Each folding arm of a quadcopter hangs between two side pieces that also join the frame's two plates. Design that side piece so that one version fits either side; we need 8,000 a year.

Datum: x is the distance from the frame's centre along the arm, y the height above the lower plate. The upper plate lies at y = 33. M2.5 screws enter through both plates at x = 82 and 116. The plates end at x = 121.

The arm's pivot pin has its axis at (127, 6). A 4.47 mm spigot, 4.2 mm long, enters the piece, and the pin's shoulder bears on the inner face; an M3 screw head pulls from outside. A lock block pushes in a tenon from x = 88.1 to 109.9 and y = 28 to 31.15, which is 4.6 mm long.

At full thrust the pin pulls up with 178 N and the tenon presses down with 165 N. Outdoor use; weight matters.

The pin and the tenon must sit true to each other, or the arm locks crooked. I mill the piece from 6061-T6 aluminium, so that both fits come from one machining; a casting would need the same cuts plus a die.

The thickness is 4.5 mm. That leaves 1 mm beside each M2.5 thread in the edges and lets the 4.2 mm spigot end 0.3 mm below the outer face, so the screw head clamps the cheek and not the pin. The threads are 7 mm deep.

The body is 42 mm long and fills the 33 mm between the plates. A round lug of 5.5 mm radius carries the 4.5 mm pivot hole with 3.25 mm of metal round it. The pin bears there with about 178 / (4.47 x 3.9) = 10 MPa, so weight can go: triangular windows and slots leave a diagonal strut. The tenon's slot is 3.2 mm high and open through. No face is handed.

The model, in CadQuery:

```python
"""Hinge cheek."""

import math

import cadquery as cq

SCREW_D = 2.5
SCREW_PITCH = 0.45
THREAD_DEPTH, CORE_DEPTH = 7, 9.5  # blind threads
BOTTOM_T = 2
PLATE_GAP = 33
BOTTOM_Z = 297
DECK_Z = BOTTOM_Z + BOTTOM_T
PIVOT_U = 127
PIVOT_Z = DECK_Z + 6
PIVOT_R = 5.5
SPIGOT_D = 4.5
CHEEK_T = 4.5
CHEEK_U0 = 78
CHEEK_U1 = 120
CHEEK_SCREWS = (82, 116)
CHEEK_KNEE = 17  # height at which the outer edge turns toward the lug
CHEEK_WINDOWS = [[(86, 2.5), (106, 2.5), (86, 22)], [(87, 25), (106, 6.5), (106, 25)]]
CHEEK_SLOTS = [(110.5, 6, 21, 4), (116, 14, 19, 4), (82, 14, 19, 4)]  # u, from, to, width
CHEEK_HOLE = (120, 9, 3)  # u, height, diameter
MILL_R = 1.75
BLOCK_T = 5
BLOCK_U0 = 88
BLOCK_U1 = 110
MORTISE_H = 3.2


def tapped_hole():
    """The room of a blind tapped hole that runs along +y."""
    r, core = SCREW_D / 2, (SCREW_D - SCREW_PITCH) / 2
    section = [(0, 0), (r, 0), (r, THREAD_DEPTH), (core, THREAD_DEPTH), (core, CORE_DEPTH), (0, CORE_DEPTH + 0.6 * core)]
    return cq.Workplane("XY").polyline(section).close().revolve(360, (0, 0, 0), (0, 1, 0))


def lug_point(angle):
    """The point of the lug's rim at an angle in degrees."""
    a = math.radians(angle)
    return (PIVOT_U + PIVOT_R * math.cos(a), PIVOT_Z - DECK_Z + PIVOT_R * math.sin(a))


def cheek_plate():
    """The cheek seen from the side: x is u, y the height above the bottom plate."""
    floor = PLATE_GAP - BLOCK_T
    plate = (
        cq.Workplane("XY")
        .moveTo(CHEEK_U1, CHEEK_KNEE)
        .lineTo(CHEEK_U1, PLATE_GAP)
        .lineTo(CHEEK_U0, PLATE_GAP)
        .lineTo(CHEEK_U0, 0)
        .lineTo(CHEEK_U1, 0)
        .lineTo(*lug_point(-86))
        .threePointArc(lug_point(-13), lug_point(60))
        .close()
        .extrude(CHEEK_T)
        .edges(cq.selectors.NearestToPointSelector((CHEEK_U1, CHEEK_KNEE, CHEEK_T / 2)))
        .fillet(3)
    )
    mortise = (
        cq.Workplane("XY")
        .moveTo((BLOCK_U0 + BLOCK_U1) / 2, floor + MORTISE_H / 2)
        .slot2D(BLOCK_U1 - BLOCK_U0 + MORTISE_H, MORTISE_H)
        .extrude(CHEEK_T)
    )
    plate = plate.cut(mortise)
    for window in CHEEK_WINDOWS:
        plate = plate.cut(cq.Workplane("XY").polyline(window).close().extrude(CHEEK_T).edges("|Z").fillet(MILL_R))
    for u, low, high, width in CHEEK_SLOTS:
        slot = cq.Workplane("XY").moveTo(u, (low + high) / 2).slot2D(high - low + width, width, 90)
        plate = plate.cut(slot.extrude(CHEEK_T))
    return plate


cheek = (
    cheek_plate()
    .faces(">Z")
    .workplane(origin=(0, 0, CHEEK_T))
    .moveTo(PIVOT_U, PIVOT_Z - DECK_Z)
    .hole(SPIGOT_D)
    .faces(">Z")
    .workplane(origin=(0, 0, CHEEK_T))
    .moveTo(*CHEEK_HOLE[:2])
    .hole(CHEEK_HOLE[2])
)
for u in CHEEK_SCREWS:
    cheek = cheek.cut(tapped_hole().translate((u, 0, CHEEK_T / 2)))
    cheek = cheek.cut(tapped_hole().mirror("XZ").translate((u, PLATE_GAP, CHEEK_T / 2)))

result = cheek
```
